A gripper picks up circuit boards by a plastic relay, and its bare metal fingers would mark it. Each finger needs a soft face.

- Finger: flat inner face 10 mm wide, with its tip corner rounded by 1 mm. At least 20 mm of the face above the tip is free.
- Relay: 11 mm thick between the fingers, 14 mm wide, 11 mm high. The board lies directly beneath it, and the fingertips stop about 3 mm above the board.
- The metal faces are 26 mm apart when open and come 22 mm closer.
- Grip force 56 N, briefly 111 N. The board weighs 30 g.
- Traces of oil and flux on the parts; room temperature.
- Worn faces are replaced at service.
- Number needed: 240 a year.

Grip isn't the difficulty: the board weighs 0.3 N and each finger presses with 56 N. The face has to spread that force and forgive a relay that stands slightly askew. A 1 mm sheet of NBR does this and resists oil.

The pad is 14 × 10 mm, as wide as the finger and longer than the relay is high. With the fingertip 3 mm above the board, 10 × 7 mm of it touches, so the pressure is about 0.8 MPa, or 1.6 MPa at peak. It starts 1 mm above the fingertip, clear of the rounded corner, and its own corners are rounded by 1 mm so that they don't peel.

Two pads leave 24 mm when open and 2 mm when closed, so they never meet. They are laser-cut from sheet, which needs no die for 240 a year, and bonded on.

The model, in build123d:

```python
"""Finger pad. The origin is the pad's middle, 8 mm above the fingertip; x runs up the finger, and z = 0 is the bonded face."""

import math
from functools import cache
from build123d import *

FINGER_W = 10
PAD_T = 1
PAD_L = 14


def path(points):
    """A closed outline as (from, to, radius) pieces; a positive radius turns left. A point's third number chamfers that corner, or, if negative, rounds it."""
    cut = []
    for before, here, after in zip(points[-1:] + points[:-1], points, points[1:] + points[:1]):
        p, size = Vector(here[:2]), here[2] if len(here) > 2 else 0
        back, on = (Vector(before[:2]) - p).normalized(), (Vector(after[:2]) - p).normalized()
        reach = size if size >= 0 else -size / math.tan(math.radians(back.get_angle(on)) / 2)
        cut.append((tuple(p + back * reach)[:2], tuple(p + on * reach)[:2], math.copysign(size, on.cross(back).Z) if size < 0 else 0))
    pieces = [piece for k, (a, b, r) in enumerate(cut) for piece in ((a, b, r), (b, cut[(k + 1) % len(cut)][0], 0))]
    return [piece for piece in pieces if math.dist(piece[0], piece[1]) > 1e-6]


def sketch(points, plane=Plane.XZ):
    with BuildSketch(plane) as drawn:
        with BuildLine():
            for a, b, r in path(points):
                RadiusArc(a, b, -r) if r else Line(a, b)
        make_face()
    return drawn.sketch


def oblong(x0, x1, y0, y1, corner=0):
    return [(x0, y0, corner), (x1, y0, corner), (x1, y1, corner), (x0, y1, corner)]


@cache
def cutter(hole):
    """What drill, tap and countersink take out, from z = 0 downward."""
    r = hole.d / 2
    mouth = ([(hole.sink / 2, 0), (r, r - hole.sink / 2)] if hole.sink else
             [(hole.well[0] / 2, 0), (hole.well[0] / 2, -hole.well[1]), (r, -hole.well[1])] if hole.well else
             [(hole.tap / 2, 0), (hole.tap / 2, -hole.thread), (r, -hole.thread)] if hole.tap else [(r, 0)])
    with BuildPart() as tool:
        revolve(sketch([(0, 0.5), (mouth[0][0], 0.5), *mouth, (r, -hole.depth), (0, -hole.depth - 0.6 * r)]), Axis.Z)
    return tool.part


def mouth(hole, sunk=0.0):
    """The place of a screw in a hole, its head so far in."""
    return Plane(Vector(hole.at) + Vector(hole.along) * sunk, z_dir=-Vector(hole.along)).location


def drill(holes):
    add([cutter(hole._replace(at=None, along=None)).moved(mouth(hole)) for hole in holes], mode=Mode.SUBTRACT)


PAD_OUTLINE = oblong(-PAD_L / 2, PAD_L / 2, -FINGER_W / 2, FINGER_W / 2, -1)
outline = PAD_OUTLINE
t = PAD_T
cutouts = ()
rounds = ()
holes = ()

with BuildPart() as piece:
    with BuildSketch():
        add(sketch(outline, Plane.XY))
        for cutout in cutouts:
            add(sketch(cutout, Plane.XY), mode=Mode.SUBTRACT)
        for x, y, d in rounds:
            with Locations((x, y)):
                Circle(d / 2, mode=Mode.SUBTRACT)
    extrude(amount=t)
    if holes:
        drill(holes)

result = piece.part
```
